A strap hook curls round a 20 × 3 mm tube and needs locating along it. The hook is 2 mm thick with an inside radius of 11.7 mm and has a 3.1 mm hole; at the hole its inner face stands 2.5 mm off the tube. A 0.4 mm leaf spring with an equal hole lies against that inner face and must be held there for good. The tube has an 8 mm hole in line. The hook has to roll about 8 degrees each way on the tube, and a hand must find the hole without looking. The strap's pull goes through the hook; only its slant, up to 13 degrees, pushes this piece along the tube. It lives in water and grit, and 12,000 are used a year.

One piece can locate the hook and hold its spring. It is cold headed in 304 stainless, which is soft enough to rivet and doesn't rust.

A 3 mm tail passes through spring and hook and is riveted over outside as a domed head, 5.2 mm across and 1.4 mm high. The shoulder under the spring is curved to the hook's inside, so the thin leaf is clamped without being flattened.

The nose is 5 mm in diameter and ends 6 mm from the hook's inner face. After the 2.5 mm gap it stands about 3.5 mm into the tube, just past the wall. In the 8 mm hole it has 1.5 mm all round, which at the tube's 10 mm radius is 8.6 degrees of roll. Its last 1.2 mm narrows to 3.6 mm, so it finds the hole by itself.

The part in build123d (millimetres):

```python
"""Hook stud. As riveted: its shoulder and its head bed on the curl of the leaf spring (KEEPER) and the hook (TONGUE)."""

from build123d import *

PLATE_T = 2
TONGUE_R = 11.7
STUD_HEAD_D = 5.2
STUD_HEAD_H = 1.4
STUD_D = 3
STUD_NOSE_D, STUD_NOSE_H, STUD_POINT_D, STUD_POINT_H = 5, 6, 3.6, 1.2
KEEPER_T = 0.4
STUD_NOSE = [(0, -STUD_NOSE_H), (STUD_POINT_D / 2, -STUD_NOSE_H), (STUD_NOSE_D / 2, STUD_POINT_H - STUD_NOSE_H)]

with BuildPart() as stud:
    with BuildSketch(Plane.XZ):
        with BuildLine():
            rim = (STUD_HEAD_D / 2, PLATE_T)
            Polyline((0, PLATE_T + STUD_HEAD_H), *STUD_NOSE, (STUD_NOSE_D / 2, 0), (STUD_HEAD_D / 2, 0), rim)
            TangentArc((0, PLATE_T + STUD_HEAD_H), rim, tangent=(1, 0))
        make_face()
    revolve(axis=Axis.Z)
    with BuildSketch(Plane.XZ):
        with Locations((0, -TONGUE_R)):
            Circle(TONGUE_R + PLATE_T)
            Circle(TONGUE_R - KEEPER_T, mode=Mode.SUBTRACT)
    extrude(amount=STUD_HEAD_D, both=True, mode=Mode.SUBTRACT)
    Cylinder(STUD_D / 2, 2 * PLATE_T)

result = stud.part
```
